- Covers the drive unit at the front of a driverless truck, and comes off often for service.
- Datum: centre line x = 0, floor z = 0, y negative toward the front.
- It continues the skin of its neighbours: foremost at y −941, z 240, bowed with R2,900 upright and R740 in plan.
- Corner panels end at x ±277. Below z 352 the bumper's horns stand beside it, their inner edges leaning from x ±253 at z 223 to x ±271.
- The panel above ends in a shallow V: z 709 at the sides, about z 640 in the middle.
- Below, an upright sheet ends at z 220.
- Separate hooks (x ±150, near the foot) and tabs (x ±223, near the top) carry it. They are bonded to its back.
- Load: knees and kicks. Indoors. 300 a year.

This is a large, shallow shell that carries only itself. I form it from ABS sheet over a single-sided mould. An injection mould half a metre wide wouldn't pay at 300 a year. ABS takes knocks, bonds well and comes in the wanted colour, so it needs no paint.

The wall is 4 mm. The double bow that the neighbours ask for also stiffens it: the sides lie about 53 mm behind the middle. The shape has no undercut and leaves the mould freely.

A router trims the outline. The cover is 550 mm wide between the corner panels, with 2 mm of gap a side. Below z 400 it narrows to 498 mm, and so follows the leaning horns. Its foot at z 223 clears the sheet below by 3 mm. The upper edge follows the V with a gap of a few millimetres, room to tilt the cover out. It has no holes or bosses: the hooks and tabs need only a plain back.

The model, in OpenSCAD:

```openscad
// Front cover.

$fn = 480;

HOOD_WALL = 4;
HOOD_NOSE_Y = -941;
HOOD_NOSE_Z = 240;
HOOD_BOW_R = 2900;
HOOD_PLAN_R = 740;
SEAM_X = 277;
SEAM_GAP = 2;
COWL_EDGE = [[SEAM_X - SEAM_GAP, 706, 0], [92, 678, 80], [0, 622, 75]];
COVER_FOOT = 223;
COVER_SWEEP = 48;  // angle of the bowed front, a little wider than the cover
ARC_STEPS = 12;

function unit(v) = v / norm(v);

// The points that round corner p, a and b being the directions to its neighbours.
function rounded(p, a, b, radius) =
    let (
        half = acos(a * b) / 2,
        inward = unit(a + b),
        centre = p + inward * radius / sin(half),
        middle = atan2(-inward[1], -inward[0]),
        turn = a[0] * b[1] - a[1] * b[0] < 0 ? 90 - half : half - 90
    )
    [for (i = [0 : ARC_STEPS])
        let (t = middle + turn * (2 * i / ARC_STEPS - 1))
        centre + radius * [cos(t), sin(t)]];

// A face through corners [u, v, radius], sharp where the radius is 0.
module outline(corners) {
    n = len(corners);
    polygon([
        for (i = [0 : n - 1])
            let (
                c = corners[i],
                before = corners[(i + n - 1) % n],
                after = corners[(i + 1) % n],
                p = [c[0], c[1]],
                a = unit([before[0], before[1]] - p),
                b = unit([after[0], after[1]] - p)
            )
            each (c[2] > 0 ? rounded(p, a, b, c[2]) : [p])
    ]);
}

// The corners of a right half, then those of the left half back to the start.
function both_sides(corners) = concat(
    corners,
    [for (i = [len(corners) - 1 : -1 : 0])
        let (c = corners[i])
        if (c[0] != 0) [-c[0], c[1], c[2]]]
);

function hood_front(z, inset = 0) =
    HOOD_NOSE_Y + HOOD_BOW_R
    - sqrt(pow(HOOD_BOW_R - inset, 2) - pow(z - HOOD_NOSE_Z, 2));

// The wall of the hood's front, bowed in height and in plan.
module hood_skin() {
    axis_y = HOOD_NOSE_Y + HOOD_PLAN_R;
    heights = [for (dz = [-40 : 20 : 480]) HOOD_NOSE_Z + dz];
    last = len(heights) - 1;

    translate([0, axis_y, 0])
        rotate([0, 0, -90 - COVER_SWEEP / 2])
            rotate_extrude(angle = COVER_SWEEP)
                polygon(concat(
                    [for (z = heights) [axis_y - hood_front(z), z]],
                    [for (i = [last : -1 : 0])
                        [axis_y - hood_front(heights[i], HOOD_WALL), heights[i]]]
                ));
}

COVER_FRONT = both_sides(concat(
    [[249, COVER_FOOT, 6], [SEAM_X - SEAM_GAP, 400, 200]],
    [for (c = COWL_EDGE) [c[0], c[1] - SEAM_GAP, c[2]]]
));

intersection() {
    hood_skin();
    translate([0, -700, 0])
        rotate([90, 0, 0])
            linear_extrude(height = 300)
                outline(COVER_FRONT);
}
```
